The white nose cover of a driverless truck needs its upright wall. Heights are from the floor, lengths from the front edges of two frame plates, which stand 178.4 mm either side of the middle and have an M4 thread each at 138. Trays at the sides, 371.6 mm from the middle, have M4 nuts at 138 high, 128 and 208 mm back, each behind a rubber washer that is squeezed to 1.5. The black skirt below is 746 wide, with a flat front of 409 and slanting corners 60 deep. Behind, from 335 mm back, follows a housing 657 wide. Scanners look out at 121.5 and need 6 mm free above that. Sheet shoulders close the top: their undersides are at 318, 197 mm from the middle, and fall 10 by the sides. It takes only knocks and hands. 200 a year.

One strip of 1.9 mm DC01 goes round the whole nose, so the visible faces have no vertical seam. It is laser-cut and folded eight times with a 2 mm inner radius: at both ends of the flat front, where the corners meet the sides, and twice on each side where the wall steps in to 656 to meet the rear housing.

It stands 2 mm proud of the skirt all round. Its lower edge is at 128, clear of the scanners' view. The upper edge is cut to the shoulders' slope, so they lie on it for welding; the joint is ground flush before the white powder coat.

Six M4 screws hold it, two in front and four at the sides. Their holes are 5.5 mm, since a folded cover and a welded frame never agree exactly.

CAD program (FreeCAD, mm):

```python
"""Nose wrap. z counts from the floor, y from the wrap's own front face, 1.9 before the frame plates' front edges."""

import math
import FreeCAD as App
import Part
from FreeCAD import Vector

SIDES = (-1, 1)  # left, right
X, Y, Z = Vector(1, 0, 0), Vector(0, 1, 0), Vector(0, 0, 1)
SKIN = 1.9
BAR = 12.7
SKIN_R = 2
OVERSIZE = {4: 5.5, 5: 7}  # holes where a folded part meets the welded frame
NOSE_W, NOSE_L, NOSE_H = 750, 335, 320
FLAT_W, CHAMFER_DEPTH = 410, 60
STEP_Y, WAIST_W = 240, 656
SEAM_Z = 128  # lower edge of the white cover
TOP_W = 394
SHOULDER_FALL = 10
SHOULDER_SLOPE = math.degrees(math.atan2(SHOULDER_FALL, (NOSE_W - TOP_W) / 2))
NOSE_PLAN = [(FLAT_W / 2, 0), (NOSE_W / 2, CHAMFER_DEPTH), (NOSE_W / 2, STEP_Y), (WAIST_W / 2, STEP_Y), (WAIST_W / 2, NOSE_L)]
NOSE_SCREW_Z, NOSE_SIDE_SCREWS_Y = 138, (130, 210)
FORK_X = 248
LEG_W = 152
MAIN_X = FORK_X - (LEG_W - BAR) / 2


def both_halves(half):
    return [(-x, y) for x, y in half[::-1]] + list(half)


def beside(points, distance):
    """The line that runs at a distance to the left of the points."""
    points = [Vector(*p) for p in points]
    normals = [Z.cross(b - a).normalize() for a, b in zip(points, points[1:])]
    moved = [p + (m + n) * (distance / (1 + m.dot(n))) for p, m, n in zip(points, normals[:1] + normals, normals + normals[-1:])]
    return [(p.x, p.y) for p in moved]


def outline(points):
    """A polygon; a third number rounds that corner."""
    corners = [Vector(p[0], p[1], 0) for p in points]
    bends = []  # start, middle and end of each corner
    for i, (point, corner) in enumerate(zip(points, corners)):
        if len(point) == 2:
            bends.append((corner, None, corner))
            continue
        radius = point[2]
        back = (corners[i - 1] - corner).normalize()
        ahead = (corners[(i + 1) % len(corners)] - corner).normalize()
        half_angle = back.getAngle(ahead) / 2
        length = radius / math.tan(half_angle)
        middle = corner + (back + ahead).normalize() * (radius / math.sin(half_angle) - radius)
        bends.append((corner + back * length, middle, corner + ahead * length))
    edges = []
    for (start, middle, end), following in zip(bends, bends[1:] + bends[:1]):
        if middle is not None:
            edges.append(Part.Arc(start, middle, end).toShape())
        edges.append(Part.LineSegment(end, following[0]).toShape())
    return Part.Face(Part.Wire(edges))


def strip(points, thickness, radius):
    """The section of a bent sheet that lies to the left of the points."""
    other = beside(points, thickness)
    left = [(Vector(*b) - Vector(*a)).cross(Vector(*c) - Vector(*b)).z > 0 for a, b, c in zip(points, points[1:], points[2:])]
    near = [(*p, radius + thickness * turn) for p, turn in zip(points[1:-1], left)]
    far = [(*p, radius + thickness * (not turn)) for p, turn in zip(other[1:-1], left)]
    return outline([points[0], *near, points[-1], other[-1], *far[::-1], other[0]])


def drilled(shape, d, depth, places):
    return shape.cut([Part.makeCylinder(d / 2, depth, point, direction) for point, direction in places])


def under_shoulders(bottom, half_width):
    """The front view of what lies under the shoulders."""
    fall = (half_width - TOP_W / 2) * math.tan(math.radians(SHOULDER_SLOPE))
    return both_halves([(half_width, bottom), (half_width, NOSE_H - SKIN - fall), (TOP_W / 2, NOSE_H - SKIN)])


def nose_screws():
    """Points on the outer faces, each with its direction into the sheet."""
    front = [(Vector(s * MAIN_X, 0, NOSE_SCREW_Z), Y) for s in SIDES]
    return front + [(Vector(s * NOSE_W / 2, y, NOSE_SCREW_Z), X * -s) for s in SIDES for y in NOSE_SIDE_SCREWS_Y]


wrap = strip(both_halves(NOSE_PLAN), SKIN, SKIN_R).translated(Vector(0, 0, SEAM_Z)).extrude(Vector(0, 0, NOSE_H - SEAM_Z))

front_view = [Vector(x, -NOSE_W, z) for x, z in under_shoulders(0, NOSE_W)]
shoulders = Part.Face(Part.makePolygon(front_view + front_view[:1])).extrude(Vector(0, 2 * NOSE_W, 0))
wrap = wrap.common(shoulders)

wrap = drilled(wrap, OVERSIZE[4], SKIN, nose_screws())

result = wrap.removeSplitter()
Part.show(result)
```
